The idler of a pallet chain is held by an M16 bolt through a level slot, 17 mm high and 47 mm long, in a 12 mm steel wall; behind the wall this part serves as the bolt's nut and takes the push of the chain's tensioning screw. From the bolt's axis at mid-travel and the wall's rear face, the bolt reaches 21 mm in, a steel cap lies 30.5 mm above, and an M10 screw, level with the bolt and 14 mm off the wall, presses on the part's front end from a lug 55 mm ahead. It slides 15 mm each way, may have to hold 4200 N from the chain's two runs, and must not turn while the bolt is tightened from the far side with no spanner on the part; 240 are needed a year.

A plain nut would spin behind the wall, so this one is a block that the cap above it stops. It is 60 mm high, which leaves 0.5 mm under the cap, and its corner touches after a turn of about 1.5 degrees. A block 40 mm square would turn freely: its half-diagonal is 28.3 mm, less than the 30.5 mm available.

The block is 20 mm thick. That gives the M16 bolt 20 mm of thread, and the M10 screw, whose edge lies 14 + 5 = 19 mm off the wall, still presses wholly on its end. Should the bolt's clamping slip, the screw's tip carries 4200 N / 58 mm² = 72 MPa, which mild steel bears. At 40 mm long, the block stays 20 mm clear of the lug at the front of its travel.

It is sawn from flat bar, drilled, tapped and zinc-plated, since paint would clog the thread.

The part in FreeCAD (millimetres):

```python
"""Take-up block.

The origin is the block's middle, on the bolt's axis and 10 mm behind the wall's rear face; x runs along the slot, z up.
"""

import FreeCAD as App
import Part
from FreeCAD import Vector

TAKE_UP_BLOCK = (40, 20, 60)
BORE_D = 16
Y = Vector(0, 1, 0)

length, width, height = TAKE_UP_BLOCK

# the idler's bolt clamps it behind the wall; the tail cap keeps it from turning
nut = Part.makeBox(length, width, height, Vector(-length / 2, -width / 2, -height / 2))
bore = Part.makeCylinder(BORE_D / 2, width + 2, Vector(0, -width / 2 - 1, 0), Y)
nut = nut.cut(bore)

result = nut
Part.show(result)
```
